- Job: cover a side opening in a driver's control console; two of the three lie within reach of the driver's knee.
- The opening is 320 mm long and 70 mm high, framed by 30 mm bars. The lower of the two by the knee has no bar beneath it: there a 4 mm plate lies with its underside level with the opening's lower edge, and begins 1 mm outside the bars' outer faces.
- Measured from its centre, M4 threads wait at (±148, ±23) in strips whose faces lie 10.9 mm behind the bars' outer faces.
- A knee may push with 100 N anywhere. Nothing should stand out to catch clothing.
- Removed now and then to reach cables; used indoors.
- Three a year, all for one console.

With three a year, a laser-cut blank is the whole part: no bends, no tool. I take 4 mm aluminium 6061 with a powder coat, which a shoe or knee won't dent easily.

The blank is 319 by 69 mm, half a millimetre clear of the opening's edge on every side, with 2 mm corners. Four 4.5 mm holes sit on the threads at ±148, ±23 and leave a little play for lining up.

Between its end screws the sheet spans 296 mm. A knee at 100 N in the middle makes 7.4 N m on a section 69 by 4, about 40 MPa, so no stiffening fold is needed. Sheet and M4 button head together are 6.2 mm high, well inside the 10.9 mm recess, and nothing catches.

The lower panel by the knee can't be drawn straight out, as the plate stands 3.5 mm higher than its lower edge. With no bar beneath, the loose sheet can also drop behind the plate among the cables. So switch the power off, stick a strip of tape to the sheet as a handle before the last screw is out, tip the top out first and then lift it clear.

The model, in CadQuery:

```python
"""Side panel."""

import cadquery as cq

BAR = 30
OUTER_X = -620
LEFT_X = 230
CONSOLE_Y = (45, 395)
LEVELS = (580, 710, 810, 910)
FAN_RAIL_Z = 700
PANEL_T, PANEL_GAP, PANEL_SCREW = 4, 0.5, 12
LONG_RAIL = LEFT_X - OUTER_X - BAR
SIDE_RAIL = CONSOLE_Y[1] - CONSOLE_Y[0] - BAR
TIER = LEVELS[2] - LEVELS[1] - BAR
FAN_TIER = FAN_RAIL_Z - LEVELS[0] - BAR
SIDES = (-1, 1)


def spot_in(frame, *point):
    return (frame * cq.Location(point)).toTuple()[0]


def panel_pitch(height):
    return (TIER if height < FAN_TIER else FAN_TIER) - 2 * PANEL_SCREW


def panel_bars(width, height):
    """Places of the threaded strips: one behind each end of a panel. A panel as wide as LONG_RAIL, which this one isn't, also has one at the top and one at the bottom."""
    edges = [(0, width), (180, width)] + [(90, height), (270, height)] * (width == LONG_RAIL)
    return [
        cq.Location((0, 0, 0), (0, 0, 1), turn) * cq.Location((across / 2 - PANEL_SCREW, 0, 0))
        for turn, across in edges
    ]


def panel_screws(width, height, z=0):
    return [spot_in(bar, 0, side * panel_pitch(height) / 2, z) for bar in panel_bars(width, height) for side in SIDES]


def panel(width, height, *holes):
    """Fills an opening of that size. holes: (d, spots)."""
    part = (
        cq.Workplane("XY")
        .box(width - 2 * PANEL_GAP, height - 2 * PANEL_GAP, PANEL_T, centered=(True, True, False))
        .edges("|Z")
        .fillet(2)
    )
    for d, spots in ((4.5, panel_screws(width, height)), *holes):
        part = part.pushPoints(spots).circle(d / 2).cutThruAll()
    return part


result = panel(SIDE_RAIL, TIER)
```
